We need a lid for the cable well in the turning shoulder of a robot arm, 300 a year. It keeps dust and dropped screws off the moving cables, and comes off for service.

Take the well's axis and the flat deck round it as datum. The well is 92 mm across. A cable notch 44 mm wide runs from it to one side, as far as an upright wall 53 mm from the axis. The opposite wall stands at 54 mm. Fore and aft the deck is flat for 62 mm each way. Four M4 threads lie at the corners of a rectangle 86 mm fore and aft by 82 mm across.

The arm sweeps close above, so nothing may stand more than 5 mm over the deck, screw heads included. A spanner can get in from the side, but a key from above can't. The joint is bedded in sealing compound. There is no load beyond a leaning hand.

Height decides this part. A flat plate of 2 mm mild steel with M4 hexagon heads, 2.8 mm high, stands 4.8 mm over the deck, inside the 5 mm allowed, and a spanner turns the heads from the side. Steel keeps so thin a plate stiff under a hand.

The plate is 108 × 104 mm. It overlaps the 92 mm well by 8 mm fore and aft and by 6 mm across, which is enough for a bead of sealant. Across, it ends 52 mm from the axis, 1 mm short of the nearer wall, and the compound closes that gap at the notch. Corners are rounded to 8 mm.

Four 4.5 mm holes match the threads. With no bends, threads or countersinks, laser cutting makes the whole shape; it is then deburred and painted.

The part in CadQuery (millimetres):

```python
"""Turret lid."""

import cadquery as cq

CLEAR = {2.5: 2.9, 3: 3.4, 4: 4.5, 5: 5.5, 6: 6.6, 8: 9.0}
TURRET_LID, TURRET_LID_SCREWS, LID_THICK = (108, 104), (86, 82), 2


result = (
    cq.Workplane("XY")
    .box(*TURRET_LID, LID_THICK, centered=(True, True, False))
    .edges("|Z")
    .fillet(8)
    .faces(">Z")
    .workplane(origin=(0, 0, LID_THICK))
    .rect(*TURRET_LID_SCREWS, forConstruction=True)
    .vertices()
    .hole(CLEAR[4])
)
```
